Under each motor of a spraying drone a nozzle hangs on a thin tube. This piece joins that tube to the motor's mount. Heights are from the mount's lower face, downward negative.

- The face is a pad of 50 x 26 mm with two M3 threads, 29 mm apart along its length.
- The tube is aluminium, 16 mm outside with a 1.5 mm wall. Its top end lies at -17 mm.
- A hose enters the tube through a slot that starts at -63 mm and must stay open.
- The tube may neither drop nor turn, since it aims the spray.
- A knock of 50 N may come from any side at -198 mm.
- It is wetted with chemicals and rinsed daily.
- 1,200 a year.

A knock of 50 N at 198 mm makes 9.9 N m at the pad. Tilting over the pad's edge, 13 mm from the screws, it pulls each with about 380 N, which M3 screws bear. The flange is 38 mm across and 5 mm thick.

Below it a sleeve holds the tube over 44 mm and ends at -61 mm, just above the hose's slot. Its bore is 16.3 mm, for a glue line. Above the tube the bore narrows to 14 mm, and this step sets the height. The sleeve is 20 mm outside and sees about 20 MPa in the knock. A thicker collar leads into the flange.

A 3 mm cross hole, 8 mm from the lower end, takes a spring pin that fixes the tube's angle and holds it if the glue fails. The piece is round, so it is turned from aluminium bar, drilled in a jig and anodised.

The part in FreeCAD (millimetres):

```python
"""Stem socket. The mount's lower face, from which the brief counts, lies at z = -32 here (CAP_PAD)."""

import FreeCAD as App
import Part
from FreeCAD import Vector

CLEAR = {3: 3.4, 4: 4.5, 5: 5.5, 6: 6.6}  # clearance holes
GLUE = 0.3  # play of a bonded tube: its own tolerance and a glue line
CAP_PAD = -32
STEM_D = 16
STEM_TOP = -49
STEM_FLANGE, STEM_SLEEVE, STEM_SCREW, STEM_WAY = (38, 5), (23, 20, -93), 14.5, 14
STEM_PIN, STEM_PIN_Z = (3, STEM_SLEEVE[1]), -85  # clocks the tube and backs up its bond
DOWN = Vector(0, 0, -1)
AFT = Vector(0, 1, 0)


def half_section(points):
    """The outline of a round piece, as (radius, height) points."""
    outline = [Vector(r, 0, z) for r, z in points]
    return Part.Face(Part.makePolygon(outline + outline[:1]))


def stem_socket_outside():
    flange, under = STEM_FLANGE[0] / 2, CAP_PAD - STEM_FLANGE[1]
    collar, sleeve, end = STEM_SLEEVE[0] / 2, STEM_SLEEVE[1] / 2, STEM_SLEEVE[2]
    return [(sleeve - 0.5, end), (sleeve, end + 0.5), (sleeve, STEM_TOP - 4), (collar, under - 6), (collar, under), (flange - 0.5, under), (flange, under + 0.5), (flange, CAP_PAD)]


def stem_socket_inside():
    bore, end = (STEM_D + GLUE) / 2, STEM_SLEEVE[2]
    return [(STEM_WAY / 2, CAP_PAD), (STEM_WAY / 2, STEM_TOP), (bore, STEM_TOP), (bore, end + 0.4), (bore + 0.4, end)]


socket = half_section(stem_socket_outside() + stem_socket_inside()).revolve(Vector(0, 0, 0), Vector(0, 0, 1), 360)
for x in (-STEM_SCREW, STEM_SCREW):
    socket = socket.cut(Part.makeCylinder(CLEAR[3] / 2, STEM_FLANGE[1], Vector(x, 0, CAP_PAD), DOWN))
socket = socket.cut(Part.makeCylinder(STEM_PIN[0] / 2, STEM_FLANGE[0], Vector(0, -STEM_FLANGE[0] / 2, STEM_PIN_Z), AFT))

result = socket
Part.show(result)
```
